The elbow housing of an indoor robot arm has a service opening in its underside, which this part closes against fingers and anything over 1 mm. Measured from the centre of four M3 threads, which stand 42 mm apart lengthwise and 64 mm crosswise and run through the housing's 4.5 mm floor, the opening runs from 27 mm behind to 29 mm in front and 25 mm to each side. The machined flat round it ends 40 mm behind, 43 mm in front and 41 mm to each side. It carries no load but its own weight and an occasional knock, and its outside is in view. 1,500 are needed a year.

With a machined flat to sit on and no load, a plain plate will do: 74 × 78 mm and 2.5 mm thick, injection moulded in ABS. It laps the opening by at least 8 mm all round, which closes it without a gasket, and stays inside the edges of the flat.

Four 3.4 mm holes take M3 button screws. A screw 6 mm long leaves 3.5 mm in the thread. The edges lean in by 1 mm over the thickness, so the plate leaves its mould freely and shows a soft border. On the rear edge there is a small flat, 7 mm wide and 1.8 mm high. The gate meets the plate there and is cut off on that flat, clear of the visible face.

The model, in build123d:

```python
"""Arm 3 belly cover.

x points forward and z up, so the outside of the plate looks down.
The origin is on the elbow's axis, 15 in front of the centre of the four screws and 74.5 above the flat that the plate sits on.
"""

import cmath
import math
from build123d import *

CENTRE = (0, 0)
GATE_LAND = (7, 1.8, 0.1)  # the flat on a cover's skirt at which its gate is cut off: width, height, and rise over the rim's edge
CLEAR = {2.5: 2.9, 3: 3.4, 4: 4.5, 5: 5.5, 8: 9}
ADD = Mode.ADD
SUBTRACT = Mode.SUBTRACT


class Lobes(list):
    """Circles (u, v, radius), anticlockwise, that a sketch wraps like a belt; a negative radius is a waist."""


def box(u0, u1, v0, v1, r=0):
    return [(u0, v0, r), (u1, v0, r), (u1, v1, r), (u0, v1, r)]


def flipped(points, u=1, v=1):
    return [(p[0] * u, p[1] * v, *p[2:]) for p in points]


def up_down(half):
    return half + flipped(half, v=-1)[::-1]


def polar(r, angle, centre=CENTRE):
    return centre[0] + r * math.cos(math.radians(angle)), centre[1] + r * math.sin(math.radians(angle))


def circles_of(sketch, inset):
    """Centre and signed radius of each corner of a sketch that is drawn inset further in."""
    if isinstance(sketch, Lobes):
        return [(complex(u, v), r - inset) for u, v, r in sketch]
    points = [complex(*p[:2]) for p in sketch]
    if sum((a.conjugate() * b).imag for a, b in zip(points, points[1:] + points[:1])) < 0:
        return circles_of(sketch[::-1], inset)
    circles = []
    for k, (point, corner) in enumerate(zip(points, sketch)):
        come, go = (d / abs(d) for d in (point - points[k - 1], points[(k + 1) % len(points)] - point))
        side = math.copysign(1, (go / come).imag)
        r = side * max(corner[2] - side * inset, 0.5) if corner[2:] and corner[2] else 0
        circles.append((point + 1j * (come + go) / (1 + (go / come).real) * (inset + r), r))
    return circles


def contour(sketch, inset=0):
    """Start, middle, end and signed radius of the arc at each corner, anticlockwise; straight lines join them."""
    circles = circles_of(sketch, inset)
    if len(circles) == 1:
        r = circles[0][1]
        return [(*(polar(r, start + a, sketch[0]) for a in (0, 45, 90)), r) for start in range(0, 360, 90)]
    ways = []
    for (a, ra), (b, rb) in zip(circles, circles[1:] + circles[:1]):
        ways.append((b - a) / abs(b - a) * cmath.exp(-1j * math.asin(round((rb - ra) / abs(b - a), 12))))
    arcs = []
    for k, (centre, r) in enumerate(circles):
        turn = cmath.phase(ways[k] / ways[k - 1]) % math.copysign(math.tau, r)
        ends = [centre - 1j * r * ways[k - 1] * cmath.exp(1j * turn * share) for share in (0, 0.5, 1)]
        arcs.append((*((p.real, p.imag) for p in ends), r))
    return arcs


def spot(axis, level, point=CENTRE):
    u, v = point[:2]
    return Vector({"X": (level, u, v), "Y": (u, level, v), "Z": (u, v, level)}[axis[-1]])


def on(face, level, point=CENTRE, angle=0):
    """A place on the face that looks along "+X", "-Y" and so on; its x points at angle in that face's sketch."""
    return Location(Plane(spot(face, level, point), spot(face, 0, polar(1, angle)), spot(face, int(face[0] + "1"))))


def face_of(axis, level, sketch, inset=0):
    arcs = [[spot(axis, level, p) for p in arc[:3]] for arc in contour(sketch, inset)]
    edges = []
    for (start, middle, end), (after, _, _) in zip(arcs, arcs[1:] + arcs[:1]):
        if (middle - start).length > 1e-6:
            edges.append(Edge.make_three_point_arc(start, middle, end))
        if (after - end).length > 1e-6:
            edges.append(Edge.make_line(end, after))
    return Face(Wire(edges))


def pad(axis, sketch, a, b, mode=ADD, inset=0):
    """Extrudes a sketch from level a to level b."""
    extrude(face_of(axis, min(a, b), sketch, inset), abs(b - a), dir=spot(axis, 1), mode=mode)


def lofted(axis, sketch, rows, mode=ADD):
    """Lofts a sketch through rows of (level, inset)."""
    loft([face_of(axis, level, sketch, inset) for level, inset in rows], ruled=True, mode=mode)


def rods(axis, points, d, a, b, mode=ADD, end_d=None):
    """Cylinders, or cones to end_d, from level a to level b."""
    foot = (Align.CENTER, Align.CENTER, Align.MIN)
    with Locations(*[on(("+" if b > a else "-") + axis[-1], a, p) for p in points]):
        if end_d is None:
            Cylinder(d / 2, abs(b - a), align=foot, mode=mode)
        else:
            Cone(d / 2, end_d / 2, abs(b - a), align=foot, mode=mode)


def gate_land(axis, gate, rim, up):
    """The flat for a gate (u, v, angle) that meets the rim's edge at u, v and looks toward angle."""
    (*edge, angle), (width, height, rise) = gate, GATE_LAND
    corners = [polar(side * width / 2, angle + 90, polar(out, angle, edge)) for out, side in ((rise, -1), (rise, 1), (-height, 1), (-height, -1))]
    with BuildPart() as land:
        pad(axis, corners, rim, rim + up * height)
    return land.part


COVER_SEAT = 2.5
BELLY = -74.5
BELLY_COVER, BELLY_SCREWS = box(-52, 22, -39, 39, 6), up_down([(-36, 32), (6, 32)])
BELLY_GATE = (BELLY_COVER[0][0], 0, 180)

with BuildPart() as cover:
    lofted("Z", BELLY_COVER, [(BELLY, 0), (BELLY - COVER_SEAT, 1)])
    rods("Z", BELLY_SCREWS, CLEAR[3], BELLY, BELLY - COVER_SEAT, SUBTRACT)
    add(gate_land("Z", BELLY_GATE, BELLY, -1))

result = cover.part
```
